An air cylinder's piston is clamped between two rods, and this is the one at the flag end. Set zero at its contact with the aluminium piston, whose 6.5 mm hole is chamfered to 7.1 mm, and count outward. The other rod's spigot comes through that hole: a 6.47 mm pilot as far as 2.0 mm, a thinner neck, then an M6 x 0.75 thread from 5.5 to 13.0 mm. Tightened to 4.5 N m, it pulls with 3.7 kN, and the pilot must centre this rod.

The rod slides and turns in a greased 10.01 mm guide. With the rod drawn in, the guide ends at 34.7 mm and its rubber lip seal begins at 30.9 mm, the side nearer the tip. The flag fixes by a No. 10-32 UNF screw, an 8 mm spanner has to hold the rod, and the tip is pushed through the seal at assembly. 3,000 are needed each year.

The socket has to centre first and clamp second. So it opens with a plain 6.5 mm seat, 3.5 mm deep, for the pilot, and the M6 x 0.75 thread follows down to 14.5 mm. That is 1.5 mm past the spigot's end, so the rods tighten on the piston and never on the bottom of the hole.

Round the seat the wall is 1.7 mm. Its 45 mm² carries 3.7 kN at 82 MPa. The end face keeps 29 mm² on the piston after both chamfers, which gives 126 MPa there.

I turn it from 303 stainless, ground to 9.97 mm and polished for the seal. At 39.7 mm long it stands 5 mm out of the guide when drawn in, enough for 8 mm flats 4 mm long. The tip and the ends of the flats slope at 30 degrees to lift the seal's lip, and the slopes stop 3.1 mm short of where it works. The tip has 8 mm of No. 10-32 thread.

The part in CadQuery (millimetres):

```python
"""Rod B."""

import math
import cadquery as cq

STROKE = 25.0  # rated, +1/0
OVERTRAVEL = 0.4  # keeps the rated stroke at all tolerances
TRAVEL = STROKE + OVERTRAVEL
ROD_SIZE = 10.0
ROD_STANDOUT = 4.5  # of a rod end that is drawn in
FIT = 0.03  # comes off a shaft in an H7 or H8 bore
LEAD = 0.3  # chamfer at seats and mouths
SEAL_LEAD_ANGLE = 30  # of the edges that a seal passes
DRILL_POINT = 140
UNF_D = 4.83
UNF_DRILL = 4.05
UNF_MOUTH = 5.2
COLLAR_THICK = 6.0
RING_AT = 2.0  # below the end face
RING_THICK = 1.0
RECESS_DEPTH = 0.8
COLLAR_AT = RING_AT + RING_THICK
END_DEPTH = COLLAR_AT + COLLAR_THICK
ROD_D = ROD_SIZE - FIT  # f8
ROD_LENGTH = ROD_STANDOUT + TRAVEL + END_DEPTH + RECESS_DEPTH
TIP_LEAD = 1.4
FLATS = 8.0  # for an 8 mm spanner
FLATS_LENGTH = 4.0  # a ramp behind each flat lifts the rod seal's lip at assembly
TIP_THREAD = 8.0  # leaves 7 of full thread
TIP_DRILL = 10.0
PILOT_SIZE = 6.5
PILOT_SEAT = 3.5
JOINT_D = 6.0  # M6 x 0.75
JOINT_PITCH = 0.75
SOCKET_THREAD = 14.5
SOCKET_DRILL = 16.0


def seal_slope(radial):
    """The length of a seal's lead-in that rises by so much."""
    return radial / math.tan(math.radians(SEAL_LEAD_ANGLE))


def drill_tip(d):
    """The length of a drill's point."""
    return d / 2 / math.tan(math.radians(DRILL_POINT / 2))


def turned(points):
    """A solid turned about Z from a half section through (radius, z) points."""
    return cq.Workplane("XZ").polyline(points).close().revolve(360, (0, 0, 0), (0, 1, 0))


def unf_hole(mouth, thread, depth, tip):
    """The body of a blind No. 10-32 UNF hole that goes down from z = mouth."""
    major, core = UNF_D / 2, UNF_DRILL / 2
    return turned([(0, mouth), (UNF_MOUTH / 2, mouth), (major, mouth + major - UNF_MOUTH / 2), (major, mouth - thread), (core, mouth - thread),
                   (core, mouth - depth), (0, mouth - depth - tip)])


def plain_rod():
    """What both rods share: the shoulder at z = 0, and the tip with its lead-in, flats and thread."""
    r, nose = ROD_D / 2, TIP_LEAD * math.tan(math.radians(SEAL_LEAD_ANGLE))
    rod = turned([(0, 0), (r - LEAD, 0), (r, LEAD), (r, ROD_LENGTH - TIP_LEAD), (r - nose, ROD_LENGTH), (0, ROD_LENGTH)])
    rod = rod.cut(unf_hole(ROD_LENGTH, TIP_THREAD, TIP_DRILL, drill_tip(UNF_DRILL)))
    # Two flats, each running out in a ramp that ends short of the rod seal when the rod is drawn in
    flat, foot = FLATS / 2, ROD_LENGTH - FLATS_LENGTH
    beside = (
        cq.Workplane("XZ")
        .polyline([(flat, ROD_LENGTH), (flat, foot), (ROD_D, foot - seal_slope(ROD_D - flat)), (ROD_D, ROD_LENGTH)])
        .close()
        .extrude(ROD_D, both=True)
    )
    return rod.cut(beside).cut(beside.mirror("YZ"))


seat, thread, core = PILOT_SIZE / 2, JOINT_D / 2, (JOINT_D - JOINT_PITCH) / 2
# The socket: a seat for the pilot, and the M6 x 0.75 thread
socket = turned([(0, 0), (seat + LEAD, 0), (seat, LEAD), (seat, PILOT_SEAT), (thread, PILOT_SEAT), (thread, SOCKET_THREAD), (core, SOCKET_THREAD),
                 (core, SOCKET_DRILL), (0, SOCKET_DRILL + drill_tip(2 * core))])

result = plain_rod().cut(socket)
```
